A beam with two wire cutters is lowered by 125 mm from a bridge above it, and two of these parts, 734 mm apart, keep it level. Each is fixed in a 35 mm bore through the beam, which is 20 mm thick, by an M10 set screw from the side, and slides in a bronze bush of 35.05 mm bore. From the beam's underside in its raised position the bush lies at 91 to 167 mm and the guard's roof at 420 mm. If one cutter lands on something, the cylinder's 985 N acts up to 310 mm off the middle. The bush has wipers and is greased weekly; 240 a year.

This is a plain bar that must be round, hard and smooth, and that can be bought by the metre. I use hardened, ground and chromed shafting of 35, cut to length, so no grinding is left to do. The hard surface suits bronze and the wipers, and the chrome keeps it from rusting between greasings.

The length follows from the lowered position. The beam is then 125 down, and the bush's top lies 292 above its underside. At 335 the rod still stands 43 out of the bush, so its end never enters the upper wiper. Raised, it stays 85 under the roof.

A blocked cutter gives 985 × 0.31 = 305 N m. Half of that on each rod makes 153 000 / 4209 = 36 MPa, which hardened steel bears easily.

Both ends have a chamfer of 1, so that the rod passes wipers and bush without cutting them. The set screw needs no flat, as the rod carries no torque.

CAD program (OpenSCAD, mm):

```openscad
// Guide rod.

$fn = 96;

BEAM_Z = 1195;
ROD_D = 35;
ROD_TOP = 1530;
EDGE = 1;

// A shaft from z = 0 up to z = length, with both ends chamfered.
module shaft(d, length, edge = 0.5) {
    rotate_extrude()
        polygon([
            [0, 0],
            [d / 2 - edge, 0],
            [d / 2, edge],
            [d / 2, length - edge],
            [d / 2 - edge, length],
            [0, length]
        ]);
}

shaft(ROD_D, ROD_TOP - BEAM_Z, edge = EDGE);
```
